A machine fence stands on posts of 40 x 40 x 2 mm square steel tube. Each post drops into a socket on a floor plate and must come out again when the fence is moved.

- The plate is 125 mm square and 8 mm thick, with floor anchors on a 90 mm square; their 20 mm washers need room. The post stands on the plate.
- One M8 bolt holds the post, 60 mm above the plate. An 11 mm sleeve round the bolt, 45 mm long, passes the near walls of socket and post and stands on the inside of the post's far wall, so the bolt clamps only that wall.
- Someone may push the post with 500 N at 1.4 m above the floor.
- Indoors, oil mist.
- 168 a year.

The push gives 500 N x 1.39 m = 696 N m at the plate. I use square tube, 50 x 4 mm, sawn to 120 mm and welded on. Its inside is 42 mm, so the post slides in with 1 mm a side; a 5 mm wall would leave no play at all. The tube's inner weld seam can use up that play, so it is ground flush before the socket is welded on. The stress at the plate is about 70 MPa. The height of 120 mm keeps the couple between post and socket near 6 kN; half the height would double it. That holds where the post bears on two opposite walls. Along the bolt it lies on the far wall, with 2 mm free at the near one. With that gap left empty, the bolt, at half the height, takes 696 N m / 0.06 m = 11.6 kN. The sleeve puts that on the middle of the post's far wall, which is 2 mm thick and spans 36 mm between the side walls. At 235 MPa its plastic moment is 235 N mm per mm, and under an 11 mm sleeve it gives way at about 4 pi x 235 N x 18 / (18 - 5.5) = 4.3 kN: the wall dents, and the post leans about 1 degree, 23 mm at 1.4 m, until the near wall stops it. So a loose steel strip of 30 x 120 x 1.5 mm, zinc-plated, goes into that gap after the post; the sleeve passes a 12 mm hole at half its height and holds it there. It leaves 0.5 mm, which cuts the lean to a quarter, 6 mm at 1.4 m. The post's wall then gives at most 0.25 mm at the bolt before the post bears on both walls, and they take the couple of 6 kN. Welded into the socket, the strip could jam the post, as a tube's side may be 0.5 mm out; loose, it can be changed for one of 1 mm where the tubes run tight. It is a piece of its own, one to each post, and I ask the fence's designer to add it; the socket's gap and holes suit it. Until the strip is there, the socket misses this: the push dents the post's wall, and the post leans the full 1 degree.

The bolt's holes differ. The near wall has 12 mm, which lets the sleeve through, and the far wall 9 mm, which takes the bolt alone. The bolt then pulls the post's far wall flat against the socket's, and the near walls are never squeezed. The outside leaves about 22 mm between socket and anchor washers. Powder coating follows welding.

The model, in build123d:

```python
"""Foot socket."""

from collections import namedtuple
from build123d import *

PITCH = {2.5: 0.45, 3: 0.5, 4: 0.7, 5: 0.8, 6: 1.0, 8: 1.25, 10: 1.5, 12: 1.75}
TAP_DRILL = {2.5: 2.05, 3: 2.5, 4: 3.3, 5: 4.2, 6: 5.0, 8: 6.8, 10: 8.5, 12: 10.2}
CLEAR = {2.5: 2.9, 3: 3.4, 4: 4.5, 5: 5.5, 6: 6.6, 8: 9, 10: 11, 12: 13.5}
CAP_HEAD = {2.5: (4.5, 2), 3: (5.5, 2.5), 4: (7, 3), 5: (8.5, 4), 6: (10, 5), 8: (13, 6), 10: (16, 8), 12: (18, 10)}  # ISO 4762: head, key
TAP_RUN_OUT = 3  # pitches of drilled hole under a blind thread
POINT = 0.3  # a 118 degree drill point, in diameters
DOWEL_LEAD_IN = 0.3
REAMING = 0.2  # left in a drilled hole, on the diameter; 0.5 where drills come in halves
X, Y, Z = Vector(1, 0, 0), Vector(0, 1, 0), Vector(0, 0, 1)
SOCKET, SOCKET_WALL, SOCKET_H, SOCKET_BOLT = 50, 4, 120, 60
SLEEVE_HOLE = 12
LEAD_IN = 0.5


def at(point, z=Z, x=None):
    """A place at point, with its z along z and its x along x."""
    z = Vector(z)
    return Plane(origin=point, z_dir=z, x_dir=x if x is not None else (Y if abs(z.X) > 0.9 else X)).location


def spun(profile):
    """The solid that a profile of (radius, z) sweeps about Z."""
    points = [(r, 0, z) for k, (r, z) in enumerate(profile) if (r, z) != profile[k - 1]]
    return Solid.revolve(Face(Wire.make_polygon(points)), 360, Axis.Z)


def turn(profile, place=Location(), mode=Mode.ADD):
    """Revolves a profile of (radius, z) into the part that is being built."""
    add(spun(profile).moved(place), mode=mode)


def block(x0, x1, y0, y1, z0, z1, r=0, mode=Mode.ADD, place=Location()):
    """A block between six faces, with its upright edges rounded by r."""
    with BuildSketch(Plane.XY.offset(z0)) as plan:
        with Locations(((x0 + x1) / 2, (y0 + y1) / 2)):
            RectangleRounded(abs(x1 - x0), abs(y1 - y0), r) if r else Rectangle(abs(x1 - x0), abs(y1 - y0))
    extrude(plan.sketch.moved(place), z1 - z0, mode=mode)


def drill(place, spots, d, depth, blind=False):
    """Holes at spots of a place's xy plane, down its z."""
    cutter = spun([(0, -depth - POINT * d * blind), (d / 2, -depth), (d / 2, 0), (0, 0)])
    add([cutter.moved(place * Pos(*spot)) for spot in spots], mode=Mode.SUBTRACT)


def tap(place, spots, m, depth):
    """Blind threads, plain at their major diameter, with the tap drill's run-out under them."""
    core, floor = TAP_DRILL[m], depth + TAP_RUN_OUT * PITCH[m]
    cutter = spun([(0, -floor - POINT * core), (core / 2, -floor), (core / 2, -depth), (m / 2, -depth), (m / 2, 0), (0, 0)])
    add([cutter.moved(place * Pos(*spot)) for spot in spots], mode=Mode.SUBTRACT)


def reaming_drill(d):
    return round(d) - (REAMING if d < 13 else 0.5)


def reaming_depth(depth, through):
    """How deep the drill goes before the reamer."""
    return depth + (1 if through else 0.5)


def ream(place, spots, d, depth, through, lead_in):
    core, c, floor = reaming_drill(d), DOWEL_LEAD_IN * lead_in, reaming_depth(depth, through)
    bottom = [(0, -floor), (d / 2, -floor)] if through else [(0, -floor - POINT * core), (core / 2, -floor), (d / 2, -floor)]
    cutter = spun([*bottom, (d / 2, -c), (d / 2 + c, 0), (0, 0)])
    add([cutter.moved(place * Pos(*spot)) for spot in spots], mode=Mode.SUBTRACT)


def tube(size, wall, length):
    """Cold-formed square tube (EN 10219) along Z."""
    with BuildSketch() as walls:
        RectangleRounded(size, size, 2 * wall)
        RectangleRounded(size - 2 * wall, size - 2 * wall, wall, mode=Mode.SUBTRACT)
    extrude(walls.sketch, length)


Flat = namedtuple("Flat", "name place box rise")  # box: x0, x1, y0, y1; rise: how much may stand over it
Bore = namedtuple("Bore", "name place d depth cored lead_in rise", defaults=(0, True, 0))
Window = namedtuple("Window", "name place size r depth")
Holes = namedtuple("Holes", "name place spots d depth rise floor", defaults=(0, False))  # floor: flat-bottomed
Reams = namedtuple("Reams", "name place spots d depth through lead_in", defaults=(False, True))
Slot = namedtuple("Slot", "name place length width depth through")  # along x; a blind one has a lead-in


def machine(features):
    """Cuts machined features into the part that is being built."""
    for f in features:
        if isinstance(f, Flat):
            block(*f.box, 0, f.rise, 0, Mode.SUBTRACT, f.place)
        elif isinstance(f, Bore):
            r, c = f.d / 2, LEAD_IN * f.lead_in
            turn([(0, -f.depth), (r, -f.depth), (r, -c), (r + c, 0), (r + c, f.rise), (0, f.rise)], f.place, Mode.SUBTRACT)
        elif isinstance(f, Window):
            block(-f.size[0] / 2, f.size[0] / 2, -f.size[1] / 2, f.size[1] / 2, -f.depth, 0, f.r, Mode.SUBTRACT, f.place)
        elif isinstance(f, Holes):
            drill(f.place * Pos(0, 0, f.rise), f.spots, f.d, f.depth + f.rise)
        elif isinstance(f, Reams):
            ream(*f[1:])
        elif isinstance(f, Slot):
            with BuildSketch() as outline:
                SlotOverall(f.length, f.width)
            extrude(outline.sketch.moved(f.place), -f.depth - f.through, mode=Mode.SUBTRACT)
            if not f.through:
                with BuildSketch() as mouth:
                    SlotOverall(f.length + 2 * DOWEL_LEAD_IN, f.width + 2 * DOWEL_LEAD_IN)
                extrude(mouth.sketch.moved(f.place * Rot(180, 0, 0)), DOWEL_LEAD_IN, taper=45, mode=Mode.SUBTRACT)
        else:
            drill(f.place, f.spots, f.m, f.depth + 1) if f.through else tap(f.place, f.spots, f.m, f.depth)


def cross_holes(way, size, heights, d, depth=None):
    """Holes across a tube that stands along Z, from its side toward way: through both walls, unless a depth is given."""
    return Holes("cross holes", at(way * size / 2, way, Z), [(z, 0) for z in heights], d, depth or size)


def wall_screws(way, size, heights, m, sleeve=None):
    """Holes for screws that clamp a tube's far wall alone; their heads, or sleeves under them, go through the near one."""
    return [cross_holes(way, size, heights, CLEAR[m]), cross_holes(way, size, heights, sleeve or CAP_HEAD[m][0] + 2, size / 4)]


# A loose strip, 30 x 120 x 1.5, fills the gap between the post and the near wall; the sleeve passes through it too
SOCKET_CUTS = wall_screws(X, SOCKET, [SOCKET_BOLT], 8, SLEEVE_HOLE)

with BuildPart() as socket:
    tube(SOCKET, SOCKET_WALL, SOCKET_H)
    machine(SOCKET_CUTS)

result = socket.part
```
